- Turns the second link of a robot arm at the elbow and houses the elbow's bearings.
- Belt: 3 mm pitch (3GT), 9 mm wide, running from a fixed 72-tooth pulley. This one must turn twice as far as the first link. That other pulley stops the belt from dropping; here it must not climb.
- Datum: lower edge of the belt's track, z = 0, belt middle at z = 4.8.
- Bearings: two, 24 mm outside, with a spacing sleeve of 21 mm bore between them, from z = 10 to 28. They run on a fixed post, 17.6 mm across below them.
- The second link sits above. Its underside is at z = 26, with a 2 mm deep recess for the top bearing, and four M3 screws come down on a 32 mm circle, each in line with a gap between teeth: the belt has 117 teeth, and half a pitch off would turn the link by 5 degrees. It must clamp the outer rings even if each is 0.25 mm narrow.
- The part rises through a 41 mm hole in a lid.
- 1.4 N m from the belt, 3.2 N m of tilt; 200 a year.

Twice the angle from 72 teeth means 36 teeth here, 33.6 mm over the tips. The four screw threads on their 32 mm circle won't fit inside that rim, so they sit above it in a 40 mm barrel round the bearings, which passes the 41 mm hole. The barrel's lower face also stops the belt from climbing.

The track is 9.6 mm high for the 9 mm belt. The 24 mm seat starts just above it at z = 10, on a shoulder with a 21 mm bore that clears the post.

The barrel ends at z = 25.4, 0.6 mm below the link. The screws therefore pull the link onto the outer rings and not onto the pulley, even with both rings 0.25 mm narrow. The four threads are 9 mm deep, with 2.5 mm of wall on either side.

It is turned from 6061 bar, with teeth and threads cut on the mill. Hard anodising protects the teeth, which rub at 1.4 / 0.0172 = 81 N of belt pull.

CAD program (CadQuery, mm):

```python
"""Elbow pulley."""

import math
import cadquery as cq


def polar(radius, angle, centre=(0, 0)):
    return (centre[0] + radius * math.cos(math.radians(angle)), centre[1] + radius * math.sin(math.radians(angle)))


def ring(diameter, count, start=0, centre=(0, 0)):
    return [polar(diameter / 2, start + 360 * k / count, centre) for k in range(count)]


PITCH = {3: 0.5}
TAP_DRILL = {3: 2.5}
RUN_OUT = 2  # pitches drilled below a blind thread
NIP = 0.6  # stays open under a cap, so that it still clamps a matched pair whose rings are each 0.25 under width
LEAD_IN = 0.3
HEIGHT = 360
TOP_T = 7
B71802 = (15, 24, 5)
LINK1_Z, LINK2_Z = HEIGHT + TOP_T + 3, 412
COLLAR_H = 3
BELT_PITCH = 3
BELT_LAND = 0.38
GROOVE_D, GROOVE_IN, MOUTH_D, MOUTH_OUT, TIP_R = 1.7, 0.35, 2, 0.23, 0.2  # the tooth's own outline, with no backlash; centres from the tip circle
FACE, BELT_UP = 9.6, 13  # the teeth begin BELT_UP above a link's underside


def pitch_radius(teeth):
    return teeth * BELT_PITCH / (2 * math.pi)


def tip_diameter(teeth):
    return round(2 * (pitch_radius(teeth) - BELT_LAND), 2)


RACE_OUT = 21
SPACER_L = 8
STACK_H = 2 * B71802[2] + SPACER_L
BARREL_D, BARREL_BOLTS, BARREL_THREAD, RACE_PILOT = 40, ring(32, 4, 45), 9, 2
BARREL1_H = LINK2_Z - COLLAR_H - LINK1_Z - BELT_UP


def toothed_wheel(teeth, face=FACE):
    tip = tip_diameter(teeth) / 2
    wheel = cq.Workplane("XY").circle(tip).extrude(face)
    for radius, diameter in ((tip - GROOVE_IN, GROOVE_D), (tip + MOUTH_OUT, MOUTH_D)):
        wheel = wheel.cut(
            cq.Workplane("XY").polarArray(radius, 0, 360, teeth).circle(diameter / 2).extrude(face)
        )
    return (
        wheel.edges("|Z")
        .filter(lambda e: math.hypot(e.Center().x, e.Center().y) > tip - 0.001)
        .fillet(TIP_R)
    )


teeth = 36
top = BARREL1_H - NIP
seat_depth = top - (BARREL1_H + RACE_PILOT - STACK_H)

barrel = (
    cq.Workplane("XY", origin=(0, 0, FACE))
    .circle(BARREL_D / 2)
    .extrude(top - FACE)
    .faces("<Z")
    .edges()
    .chamfer(LEAD_IN)
)

# half a step round puts a gap between teeth in line with each screw
pulley = toothed_wheel(teeth).rotate((0, 0, 0), (0, 0, 1), 180 / teeth).union(barrel)

# bearing seat, with a lead-in on each corner that stands out
pulley = (
    pulley.faces(">Z")
    .workplane(origin=(0, 0, 0))
    .cboreHole(RACE_OUT, B71802[1], seat_depth)
)
pulley = (
    pulley.edges("%CIRCLE")
    .filter(lambda e: abs(e.radius() - RACE_OUT / 2) < 0.001)
    .chamfer(LEAD_IN)
)
pulley = pulley.faces(">Z").edges().chamfer(LEAD_IN)

# blind threads for the cap screws
result = (
    pulley.faces(">Z")
    .workplane(origin=(0, 0, 0))
    .pushPoints(BARREL_BOLTS)
    .hole(TAP_DRILL[3], BARREL_THREAD + RUN_OUT * PITCH[3])
    .pushPoints(BARREL_BOLTS)
    .hole(3, BARREL_THREAD)
)
```
